Design the cover for a small gear case in a hand-wound toy. Z is the rotor axis; z = 0 is the middle of a sliding rod.

- Case rim at z = 5.1, walls 1.5. Inside: x −7 to 25.9, y −19.5 to 19.3, lower corners 11.5 in radius. A 4.9 wide trough along y = 13 runs to x = ±27.4, where foam seals press on its ends.
- The rod, 3.8 thick, must stay down in the trough.
- Two 2 mm gear pins end at z = 6.6 and need support: one at (13.4, 6.6), one swinging 9° anticlockwise about it from (9.3, −9.0). Up to 80 N on a pin, shared with the case. The gears on them reach up to z = 4.8.
- A foam washer, 15 across, sticks under the lid round the first pin.
- An oil sponge, 4 × 12, at (8.7, −19.3), top at z = 0.9, must not lift. Its long side lies 10° clockwise from X, in a bay of the same size that juts out through the case's lower wall and has 1.5 walls too.
- Posts 5.4 across, tops at z = 2.8, at (13.4, 26), (8, −28.5) and (−13.7, −2), for 2.6 × 8 screws with 2.2 high heads.
- Rotor sleeve on Z, 4.7 across; flywheel above z = 8.6.

50,000 yearly.

Only 3.5 mm lies between the case rim and the flywheel, so the lid is a 1.5 mm ABS plate, moulded, with its depth put where the pins and screws need it.

Two bosses rise to z = 7.8, 0.8 mm short of the flywheel. Their 2.2 mm seats end at z = 6.8 and leave the pins 0.2 mm of end play. One seat is round. The other is a curved slot that matches the 9° swing and shares the stop load with the case.

Under the plate a rib reaches down to z = 2.1, 0.2 mm above the rod. Small end walls back the foam seals, and another rib just touches the oil sponge.

Three ears carry bosses that drop over the posts and so locate the lid. They also sink the screw heads 0.3 mm below the plate's top, clear of the flywheel. A 5.8 mm hole clears the rotor sleeve.

The model, in CadQuery:

```python
"""Gear lid. Closes the gear case and holds the upper ends of the gear pins."""

import math
import cadquery as cq

DRAFT = 1.0
FINE_DRAFT = 0.6
WALL = 1.5
RIB = 1.2
PLAY = 0.2  # twice what a moulded size scatters
SHELL_R = 40
SHELL_SINK_D = 5.4
RACK_Y, GUIDE_D = 13, 4.9
POST_D = 5.4
SCREW_HOLE_D = 2.9
SPIN_MODULE, INPUT_TEETH, PINION_TEETH, FLOAT_TEETH, ROTOR_TEETH = 0.8, 28, 12, 21, 11  # in the order of the drive
SHIFT = 0.3
RACK_MODULE, RACK_PINION_TEETH, RACK_SHIFT = 1, 10, 0.4  # coarser, as these teeth take the hand's whole pull
MESH_PLAY, THROW = 0.15, 9  # added to the centre distances; degrees that the floating gear swings out
RACK_PINION_R = RACK_MODULE * RACK_PINION_TEETH / 2
GEAR_TOP = 4.8
GEAR_HUB_D = 4.6
INPUT_X = 13.4
GEAR_PIN_D, GEAR_PIN_L, GEAR_PIN_Z, PIN_BOSS_D = 2, 12, -5.4, 5  # ISO 2338 2 x 12
PIN_SEAT_D = GEAR_PIN_D + PLAY
RACK_T = 3.8
RACK_PITCH_LINE = -1
CASE_FLOOR = -RACK_T / 2 - PLAY
LID_Z = 5.3
SHAFT_HOLE_D = 5.8
CASE_X, CASE_Y, CASE_CORNER_R = (-7, 25.9), (-19.5, 19.3), 11.5
TROUGH_END = CASE_X[1] + WALL
LID_POSTS, EAR_L = (((INPUT_X, 26), 90), ((8, -28.5), 270), ((-13.7, -2), 180)), 6  # place of each post, and the way that its ear points
LID_POST_TOP = 2.8
LID_BOSS_D = 8
LID_BOSS_FOOT = 1.2
SPONGE_SIZE = (4, 12, 3)
SPONGE_SQUEEZE = 0.8


def lean(height, draft=DRAFT):
    """How far a drafted wall leans over its height."""
    return abs(height) * math.tan(math.radians(draft))


INPUT_AT = (INPUT_X, RACK_Y + RACK_PITCH_LINE - RACK_PINION_R - RACK_SHIFT * RACK_MODULE)
SWING_R = SPIN_MODULE * (INPUT_TEETH + PINION_TEETH) / 2 + MESH_PLAY
FLOAT_TO_ROTOR = SPIN_MODULE * (FLOAT_TEETH + ROTOR_TEETH) / 2 + MESH_PLAY
INPUT_TO_ROTOR = math.hypot(*INPUT_AT)
SWING_ANGLE = 180 + math.degrees(math.atan2(INPUT_AT[1], INPUT_AT[0]) + math.acos(
    (INPUT_TO_ROTOR ** 2 + SWING_R ** 2 - FLOAT_TO_ROTOR ** 2) / (2 * INPUT_TO_ROTOR * SWING_R)))
SEAT_SHIFT = math.degrees((PIN_SEAT_D - GEAR_PIN_D) / 2 / SWING_R)  # so that the floating gear's pin bears on its slot's ends
FLOAT_TIP_R = SPIN_MODULE * (FLOAT_TEETH / 2 + 1 - SHIFT)
SPONGE_AT = cq.Location((*INPUT_AT, 0), (0, 0, 1), SWING_ANGLE + THROW / 2) * cq.Location(
    (SWING_R + FLOAT_TIP_R - SPONGE_SQUEEZE + SPONGE_SIZE[0] / 2, 0, 0))


def peg(diameter, root, tip, draft=DRAFT):
    """A drafted post, or the pin that cores a hole: widest at its root."""
    return cq.Solid.makeCone(diameter / 2, diameter / 2 - lean(tip - root, draft), abs(tip - root),
                             cq.Vector(0, 0, root), cq.Vector(0, 0, tip - root))


def rib(length, width, foot):
    """A drafted rib that hangs from the lid's underside down to its foot."""
    inset = 2 * lean(LID_Z - foot)
    return (
        cq.Workplane("XY", origin=(0, 0, LID_Z))
        .rect(length, width)
        .workplane(offset=foot - LID_Z)
        .rect(length - inset, width - inset)
        .loft(ruled=True)
    )


def case_plate(wall):
    """The gear case with the rack's trough and the sponge's bay, seen along the rotor: a plate over its outside."""
    flat = (True, True, False)
    case = (
        cq.Workplane("XY", origin=(sum(CASE_X) / 2, sum(CASE_Y) / 2, LID_Z))
        .box(CASE_X[1] - CASE_X[0] + 2 * wall, CASE_Y[1] - CASE_Y[0] + 2 * wall, WALL, centered=flat)
        .edges("|Z and <Y").fillet(CASE_CORNER_R + wall)
        .edges("|Z and >Y").fillet(0.6 + wall)
    )
    trough = cq.Workplane("XY", origin=(0, RACK_Y, LID_Z)).box(
        2 * TROUGH_END, GUIDE_D + 2 * wall, WALL, centered=flat)
    bay = (
        cq.Workplane(cq.Plane(SPONGE_AT))
        .workplane(offset=LID_Z)
        .box(SPONGE_SIZE[0] + 2 * wall, SPONGE_SIZE[1] + 2 * wall, WALL, centered=flat)
        .edges("|Z").fillet(0.3 + wall / 3)
    )
    return case.union(trough).union(bay)


def pin_seats(diameter, z):
    """A round seat for the input gear's pin, and for the floating gear's a slot that curves round it."""
    start, end = SWING_ANGLE + SEAT_SHIFT, SWING_ANGLE + THROW - SEAT_SHIFT
    inner, outer = SWING_R - diameter / 2, SWING_R + diameter / 2

    def polar(r, angle):
        return r * math.cos(math.radians(angle)), r * math.sin(math.radians(angle))

    return (
        cq.Workplane("XY", origin=(*INPUT_AT, z))
        .circle(diameter / 2)
        .moveTo(*polar(outer, start))
        .threePointArc(polar(outer, (start + end) / 2), polar(outer, end))
        .tangentArcPoint(polar(inner, end), relative=False)
        .threePointArc(polar(inner, (start + end) / 2), polar(inner, start))
        .tangentArcPoint(polar(outer, start), relative=False)
        .close()
    )


top, seat_roof, seat_mouth = LID_Z + WALL, GEAR_PIN_Z + GEAR_PIN_L + PLAY, GEAR_TOP + PLAY
lid = case_plate(WALL)
for at, way in LID_POSTS:
    lid = lid.union(
        cq.Workplane(cq.Plane(cq.Location((*at, LID_Z), (0, 0, 1), way)))
        .center(-EAR_L / 2, 0)
        .slot2D(EAR_L + LID_BOSS_D, LID_BOSS_D)
        .extrude(WALL)
    )
seat_lead_in = (
    pin_seats(PIN_SEAT_D + 0.6, GEAR_TOP)
    .extrude(seat_mouth + 0.29 - GEAR_TOP)
    .faces(">Z").edges().chamfer(0.29)
)
lid = (
    lid.union(pin_seats(PIN_BOSS_D, top).extrude(seat_roof + 1 - top))
    .union(pin_seats(GEAR_HUB_D, seat_mouth).extrude(LID_Z - seat_mouth))
    .cut(pin_seats(PIN_SEAT_D, GEAR_TOP).extrude(seat_roof - GEAR_TOP))
    .cut(seat_lead_in)
)

# a rib keeps the rack down in its trough, and two end walls back the sponge seals
rack_top = RACK_T / 2 + PLAY
rib_start, rib_end = -TROUGH_END + RIB / 2, 2  # starts inside the end wall
for side in (1, -1):
    lid = lid.union(rib(RIB, GUIDE_D - PLAY, rack_top).translate((side * (TROUGH_END - RIB / 2), RACK_Y, 0)))
lid = lid.union(rib(rib_end - rib_start, RIB, rack_top).translate(((rib_start + rib_end) / 2, RACK_Y, 0)))

# another keeps the oil sponge in its pen
sponge_rib = rib(RIB, SPONGE_SIZE[1] - 2 * RIB, CASE_FLOOR + SPONGE_SIZE[2])
lid = lid.union(cq.Workplane(obj=sponge_rib.val().moved(SPONGE_AT * cq.Location((RIB / 2, 0, 0)))))
lid = lid.cut(cq.Workplane("XY").cylinder(SHELL_R, SHAFT_HOLE_D / 2))

# three bosses fit over the frame's posts, and sink the screws' heads below the flywheel
posts = cq.Workplane("XY").pushPoints([at for at, _ in LID_POSTS])
boss = peg(LID_BOSS_D, LID_Z, LID_BOSS_FOOT, FINE_DRAFT)
lid = lid.union(posts.eachpoint(lambda loc: boss.moved(loc), True))
for core in (
    peg(POST_D + 0.15, LID_BOSS_FOOT, LID_POST_TOP),
    peg(POST_D + 0.7, LID_BOSS_FOOT, LID_BOSS_FOOT + 0.3, 45),
    peg(SHELL_SINK_D + 0.1, top, LID_POST_TOP + WALL),
):
    lid = lid.cut(posts.eachpoint(lambda loc: core.moved(loc), True))
lid = lid.cut(posts.cylinder(SHELL_R, SCREW_HOLE_D / 2))

result = lid
```
